A gearmotor hangs under a robot's wheel arm and drives the wheel shaft by chain; design what holds it. From the motor's shaft axis, the arm's flat steel underside is 48.5 mm above. The motor has a 92 mm square flange, a 50 mm pilot standing 3 mm proud, and four M8 threads, 14 mm deep, on a 76 mm square. To tension the chain, it must shift 6 mm each way along the robot. The chain pulls in that direction with up to 2.3 kN, 28 mm out from the motor's flange. Each robot has a left and a right drive, which makes 80 a year, in wet surroundings.

A flat plate welded by its top edge to the arm is enough. The flange passes only 2.5 mm under the arm, and so do 16 mm washers under the screws' heads, so a 3 mm fillet along the whole edge would hold them off the plate. The fillet therefore goes round both ends of the edge, 13 mm along each face, and along the middle 48 mm on the chain's side. It is laser-cut from 6 mm S235, 130 mm wide and 97.5 mm high, and symmetrical, so one piece serves both sides.

All openings are slots along the chain's pull: 62.5 × 50.5 mm for the pilot, and four of 21 × 9 mm for the screws. Each gives 12 mm of travel, and the pilot still keeps the motor level with the shaft.

The pull acts 24.6 mm outside the plate's mid-thickness and twists it with 2.3 kN × 24.6 mm = 57 N·m. Across the upper slots, 88 mm of metal remains, so the shear is 3 × 57,000 / (88 × 6²), about 54 MPa. At 3 mm it would be four times that, and the plate would yield.

The lower edge lies 3 mm below the flange, with its corners rounded to 8 mm.

CAD program (FreeCAD, mm):

```python
"""Motor plate."""

import FreeCAD as App
import Part
from FreeCAD import Vector

CLEAR = {3: 3.4, 4: 4.5, 5: 5.5, 6: 6.6, 8: 9, 10: 11}  # clearance holes
AXLE_Z = 125
BLOCK_H = 36.5
BLOCK_Z = AXLE_Z + BLOCK_H
MOTOR_FLANGE = 92
MOTOR_BOLTS = 76
MOTOR_PILOT = 50
TENSION = 12
PAD_T, MOTOR_PLATE_T, MOTOR_PLATE_W = 12, 6, 130
ARM_Z = BLOCK_Z + PAD_T


def about(size, middle=0):
    return middle - size / 2, middle + size / 2


def corners(width, height):
    return [(x, y) for x in about(width) for y in about(height)]


def slot(length, width, at=(0, 0)):
    x, y = at
    r = width / 2
    left, right = about(length - width, x)
    wire = Part.Wire([
        Part.LineSegment(Vector(left, y - r, 0), Vector(right, y - r, 0)).toShape(),
        Part.Arc(Vector(right, y - r, 0), Vector(right + r, y, 0), Vector(right, y + r, 0)).toShape(),
        Part.LineSegment(Vector(right, y + r, 0), Vector(left, y + r, 0)).toShape(),
        Part.Arc(Vector(left, y + r, 0), Vector(left - r, y, 0), Vector(left, y - r, 0)).toShape(),
    ])
    return Part.Face(wire).extrude(Vector(0, 0, MOTOR_PLATE_T))


half, top, low = MOTOR_PLATE_W / 2, ARM_Z - AXLE_Z, -MOTOR_FLANGE / 2 - 3
part = Part.makeBox(MOTOR_PLATE_W, top - low, MOTOR_PLATE_T, Vector(-half, low, 0))
low_corners = [e for e in part.Edges
               if e.BoundBox.ZLength > MOTOR_PLATE_T / 2 and abs(e.CenterOfMass.y - low) < 0.01]
part = part.makeFillet(8, low_corners)
part = part.cut(slot(MOTOR_PILOT + 0.5 + TENSION, MOTOR_PILOT + 0.5))
for at in corners(MOTOR_BOLTS, MOTOR_BOLTS):
    part = part.cut(slot(CLEAR[8] + TENSION, CLEAR[8], at))  # chain tension

result = part
Part.show(result)
```
